Two small servos lie on their sides on a glove's pad. Each needs a rigid foot that passes its load to a hard sheet inside the pad, through an opening in the leather above that sheet.

- Servo: a flat side 31 mm long. From the lid's face it is 19.3 mm deep to the mounting ears.
- Hard sheet: flat, parallel to the servo's side.
- Leather on the sheet: 1.5 mm thick. The servo must not rest on it.
- Worst load, with a second servo stacked on the first and both stalled: 1.3 N m tilting the foot along the servo's length and 0.4 N m across it.
- The pad is worn, so weight counts.
- Needed: 2 a year.

With flat faces above and below, the simplest foot is a plate bonded to both. It is 2 mm thick and so stands 0.5 mm clear of the leather.

The plate is 29 × 17 mm, nearly the whole flat side short of the ears. The middle of a bond adds little against tilting, so I cut out 20 × 8 mm there and keep a 4.5 mm rim. The section moduli are then about 2015 and 1300 mm³. The bond sees 1300 / 2015 + 400 / 1300, about 0.95 MPa, and epoxy bears several times that.

Phenolic laminate takes epoxy well and is stiff for its weight. Outline and window have 2 mm corners and are laser-cut from sheet.

The model, in CadQuery:

```python
"""Servo seat. Bonded to the hard sheet and to the servo's side: the load does not pass through the leather, and puts under 1 MPa on the epoxy at stall."""

import cadquery as cq

SEAT_L = 29
SEAT_W = 17
SEAT_T = 2
SEAT_R = 2
SEAT_RIM = 4.5  # the seat is cut out within this rim for lightness


seat_window = (
    cq.Workplane("XY")
    .rect(SEAT_L - 2 * SEAT_RIM, SEAT_W - 2 * SEAT_RIM)
    .extrude(SEAT_T)
    .edges("|Z")
    .fillet(SEAT_R)
)

seat = (
    cq.Workplane("XY")
    .rect(SEAT_L, SEAT_W)
    .extrude(SEAT_T)
    .edges("|Z")
    .fillet(SEAT_R)
    .cut(seat_window)
)

result = seat
```
